Four lugs join the seat of a one-person farm rover to its frame, two on each side. The lug stands on the flat top of a 25 mm wide 6061 rail; take that top as datum.

A 4 mm seat bracket lies flat against the lug's outboard face. It has two 9 mm holes, one above the other, 45 and 82 mm above the rail. The M8 screws go in from outboard, and a spanner cannot reach the inboard side once the seat is in.

Driver and seat weigh 117 kg. Their weight lies toward the front pair, so in a 3 g bump each front lug carries 1.33 kN downward. In a 0.7 g stop each lug takes 200 N forward. Height is limited to 120 mm by the battery, whose rim reaches over the lug; the rim's screws end 124 mm above the rail. Yearly need: 400.

No spanner reaches the back, so the lug itself must hold the threads. That sets its thickness: 8 mm of 6061 plate gives an M8 screw one diameter of thread.

It is a laser-cut strip, 40 mm wide and 100 high, welded to the rail's top and tapped at 45 and 82 mm. The upper hole keeps 18 mm to the top edge, whose corners are rounded to 10 mm.

The bracket's middle lies 6 mm outboard of the lug's, so the bump bends a front lug by 1,330 x 6 = 8.0 N m, or 19 MPa at the weld. The forward load, at most 82 mm up, adds 200 x 82 / 2,130 = 8 MPa. Both are far below the 115 MPa allowed beside a seam.

The part in FreeCAD (millimetres):

```python
"""Seat lug. It stands along y, with the rail's top at y = 0; FLOOR_Z, POST_FOOT and SEAT_BOLT_Z are heights above the ground."""

import FreeCAD as App
import Part
from FreeCAD import Vector

PLATE = 8
RAIL_H = 50
FLOOR_Z = 290
SEAT_LUG = (40, 100)
SEAT_BOLT_Z = (385, 422)
POST_FOOT = FLOOR_Z + RAIL_H

lug = Part.makeBox(SEAT_LUG[0], SEAT_LUG[1], PLATE, Vector(-SEAT_LUG[0] / 2, 0, -PLATE / 2))
top_corners = [
    e for e in lug.Edges
    if abs(e.CenterOfMass.y - SEAT_LUG[1]) < 0.01 and abs(e.CenterOfMass.z) < 0.01
]
lug = lug.makeFillet(10, top_corners)
for z in SEAT_BOLT_Z:
    lug = lug.cut(Part.makeCylinder(4, PLATE + 2, Vector(0, z - POST_FOOT, -PLATE / 2 - 1)))  # M8

result = lug
Part.show(result)
```
